A rotary table's spindle, bearings and motor should form one unit that goes into an aluminium beam from below. You design its housing; 12 a year.

Datum: the face that meets the beam through a shim; heights upward.

- Beam: bore 230 at the underside, a 214 hole at the top. Eight M10 on a 272 circle, and on it two 10 mm dowels that stand loose in 10.5 holes of the beam.
- Bearings: 150 x 24, at 59 to 83 and 175 to 199. All rings need a light press fit, as the beam turns over. A ring with six M6 on a 170 circle holds the lower one.
- Dust cap on top: six M6 on a 181 circle.
- Stator: 210 across, slid in from below up to 32. End plate 18 below the datum, eight M6 on a 238 circle; four M6 on 272 for cover posts.

With the beam on its side, table and load bend the housing at the datum with about 1.1 kN m. Both seats must be in line.

The two bearings need seats on one line, in a metal that grows as they do. So I turn the housing from C45 instead of boring the aluminium, and grind both seats to 149.99 for a light press.

Outside it steps down upward: a 292 flange 18 thick, a 229.84 body for the 230 bore, and a 200 nose that passes the 214 hole with 7 mm all round. The 0.16 play in the bore lets the axis be trued on the shim.

Inside, the upper bearing rests on a 6 mm land of 138 diameter. Between the bearings the bore stays at 133.35, whose lower end is the other bearing's shoulder. This metal sets the bearings' distance, so no loose outer spacer is needed. Below, the bore opens to 202 and then to 210 for the stator.

The wall round the stator is thinnest, 10 mm. 1.1 kN m on 230/210 is 3 MPa. Holes for clamp ring, end plate and cap are all axial, so they are drilled from two sides.

CAD program (CadQuery, mm):

```python
"""Cartridge. z points down, toward the motor; z = 0 is the lower bearing's underside, 59 above the datum."""

import math
import cadquery as cq

BEARING_OD = 150
BEARING_B = 24
OUTER_SHOULDER_D = 138
PRESS_FIT = 0.01  # of the table's bearing rings: their load changes sides as the beam turns over, so none has play
SPIGOT_PLAY = 0.16  # in the beam's milled bore
CLAMP_SPIGOT = 1
CLAMP_PCD = 170
HUB_SEAT = 27
END_TURNS = 10
STATOR_RIM = 4
STATOR_SEAT = HUB_SEAT - 1  # the stator slides in its seat and is screwed to the end plate, clear of this shoulder

# Sizes of the motor and the bearings.
STATOR_D, STACK, PLATE_PCD = 210, 40, 238
SPREAD = 92  # between the two bearings
SEAT_D = BEARING_OD - PRESS_FIT
FACE = HUB_SEAT + STACK + END_TURNS
SHOULDER = -2 * BEARING_B - SPREAD
ROOM_D = STATOR_D - 2 * STATOR_RIM

CARTRIDGE_NOSE_D, CARTRIDGE_D, CARTRIDGE_FLANGE_D, CARTRIDGE_FLANGE_T, CARTRIDGE_PCD, CARTRIDGE_STEP = 200, 230, 292, 18, 272, -14
CARTRIDGE_BORE, CARTRIDGE_LAND = 133.35, 6  # between the bearings the tube's own bore stays
TOP_CAP_PCD = 181
M6, M6_PITCH = 6, 1
M10_CLEAR = 11
LEAD_IN = 0.5
DOWEL_D = 10
EDGE = 1  # chamfer of the turned outer corners
CARTRIDGE_SEAT = FACE - CARTRIDGE_FLANGE_T


def turned(points):
    """Turns a half section, given as radius and z, about the z axis."""
    return cq.Workplane("XZ").polyline(points).close().revolve(360, (0, 0, 0), (0, 1, 0))


def point(d):
    """Length of the drill's point."""
    return d / 2 / math.tan(math.radians(59))


def tapped(depth):
    """An M6 thread, drawn at the major diameter, with its pilot hole."""
    core = M6 - M6_PITCH
    drilled = depth + 2.5 * M6_PITCH
    return turned([(0, 0), (M6 / 2, 0), (M6 / 2, -depth), (core / 2, -depth), (core / 2, -drilled), (0, -drilled - point(core))])


def reamed(d, depth):
    drilled = depth + 1.5
    return turned([(0, 0), (d / 2 + LEAD_IN, 0), (d / 2, -LEAD_IN), (d / 2, -drilled), (0, -drilled - point(d - 0.2))])


def top(z):
    return cq.Workplane("XY", origin=(0, 0, z))


def under(z):
    """A face that looks down; its x is the piece's x, its y the piece's -y."""
    return cq.Workplane(cq.Plane((0, 0, z), (1, 0, 0), (0, 0, -1)))


def ring(face, hole, pcd, count, start=0):
    return face.polarArray(pcd / 2, start, 360, count).eachpoint(hole.val(), useLocalCoordinates=True)


nose_r, spigot_r, flange_r = CARTRIDGE_NOSE_D / 2, (CARTRIDGE_D - SPIGOT_PLAY) / 2, CARTRIDGE_FLANGE_D / 2
stator_r, room_r, seat_r = STATOR_D / 2, ROOM_D / 2, SEAT_D / 2
bore_r, shoulder_r = CARTRIDGE_BORE / 2, OUTER_SHOULDER_D / 2
land_start = SHOULDER + BEARING_B
land_end = land_start + CARTRIDGE_LAND

CARTRIDGE_SECTION = [
    # outside, upward in z
    (nose_r - EDGE, SHOULDER), (nose_r, SHOULDER + EDGE),
    (nose_r, CARTRIDGE_STEP),
    (spigot_r - EDGE, CARTRIDGE_STEP), (spigot_r, CARTRIDGE_STEP + EDGE),
    (spigot_r, CARTRIDGE_SEAT),
    (flange_r - EDGE, CARTRIDGE_SEAT), (flange_r, CARTRIDGE_SEAT + EDGE),
    (flange_r, FACE - EDGE), (flange_r - EDGE, FACE),
    # inside, back down
    (stator_r + EDGE, FACE), (stator_r, FACE - EDGE),
    (stator_r, STATOR_SEAT),
    (room_r + EDGE, STATOR_SEAT), (room_r, STATOR_SEAT - EDGE),
    (room_r, CLAMP_SPIGOT),
    (seat_r + EDGE, CLAMP_SPIGOT), (seat_r, CLAMP_SPIGOT - EDGE),
    (seat_r, -BEARING_B),
    (bore_r, -BEARING_B),
    (bore_r, land_end + EDGE), (bore_r + EDGE, land_end),
    (shoulder_r, land_end),
    (shoulder_r, land_start + EDGE), (shoulder_r + EDGE, land_start),
    (seat_r, land_start),
    (seat_r, SHOULDER + EDGE), (seat_r + EDGE, SHOULDER),
]

clamp_screws = ring(top(CLAMP_SPIGOT), tapped(11), CLAMP_PCD, 6)
cover_posts = ring(top(FACE), tapped(11.5), CARTRIDGE_PCD, 4)
cartridge_dowels = ring(under(CARTRIDGE_SEAT), reamed(DOWEL_D, 11), CARTRIDGE_PCD, 2, -45)
top_cap_screws = ring(under(SHOULDER), tapped(11), TOP_CAP_PCD, 6)

# through the flange: the end plate's threads and the cartridge's own screws
plate_screws = top(CARTRIDGE_SEAT).polarArray(PLATE_PCD / 2, 22.5, 360, 8).circle(M6 / 2).extrude(CARTRIDGE_FLANGE_T)
cartridge_screws = top(CARTRIDGE_SEAT).polarArray(CARTRIDGE_PCD / 2, 22.5, 360, 8).circle(M10_CLEAR / 2).extrude(CARTRIDGE_FLANGE_T)

result = (
    turned(CARTRIDGE_SECTION)
    .cut(clamp_screws)
    .cut(plate_screws)
    .cut(cartridge_screws)
    .cut(cover_posts)
    .cut(cartridge_dowels)
    .cut(top_cap_screws)
)
```
